In a 96-channel pipetting head, 3 mm plungers slide through O-rings (3 x 1 mm) that lie in open seats in the top of a metal block, 4.7 mm wide and 1.4 mm deep, 12 by 8 at 9 mm pitch. Something must keep the rings in their seats as the plungers rise, when up to 600 N acts on all 96 together, and still let worn rings be changed. Measured from the middle of the array, springs in 8.5 mm pockets stand at (±59, ±30), and the block ends at y = ±42. A back plate is screwed to its face at y = 42 and rises past its top. A moving plate comes down to 6 mm above the block, which is all the height there is for the piece and whatever holds it, and they are to stop it there. The plungers are put in from above. Make 80 a year.

Once the plungers are out, one plate over all 96 rings comes off with a few screws, so worn rings can be changed. It is a flat part with over a hundred holes, which suits the laser; the material is 6061, 3 mm thick and tumbled.

Thickness and screws share the 6 mm of height: 3 mm of plate and 3 mm for the heads of M3 cap screws. The heads are the moving plate's stop, so no gap is left above them. Six of these, in two rows at y = ±38, lie outside the array and take about 100 N each.

The holes are 3.6 mm. They clear the plunger by 0.3 mm all round, so the seal guides it and not the plate, and they still cover 0.55 mm of each seat's rim to hold the ring down. A countersink on top leads the plungers in. The plate is 107 mm wide, which stops it 1.2 mm short of the spring pockets.

It is 83 mm deep, from y = -41.5 to 41.5, which leaves 0.5 mm to the back plate. Its screw holes let it shift by 0.2 mm, and a plate flush with the block could then stand out by as much and hold the back plate off the block.

The part in CadQuery (millimetres):

```python
"""Seal plate. Its origin is in the middle of the array, 76 mm below the block's top."""

import cadquery as cq

CLEARANCE = {3: 3.4}  # ISO 273 medium
LEAD_IN = 0.5
WELL = 9  # well pitch, ANSI/SLAS 4

HEAD_Y = 42
BARREL_TOP = 76
SEAL_PLATE_T = 3
SEAL_PLATE_HOLE = 3.6
PLATE_X = 53.5

plate = (
    cq.Workplane("XY", origin=(0, 0, BARREL_TOP))
    .box(2 * PLATE_X, 2 * HEAD_Y - 1, SEAL_PLATE_T, centered=(True, True, False))  # clear of the back plate, whatever the play at the screws
    .edges("|Z")
    .fillet(2)
    .faces(">Z")
    .workplane()
    .rarray(WELL, WELL, 12, 8)
    .cskHole(SEAL_PLATE_HOLE, SEAL_PLATE_HOLE + 2 * LEAD_IN, 90)
    .faces(">Z")
    .workplane()
    .rarray(45, 2 * 38, 3, 2)
    .hole(CLEARANCE[3])
)

result = plate
```
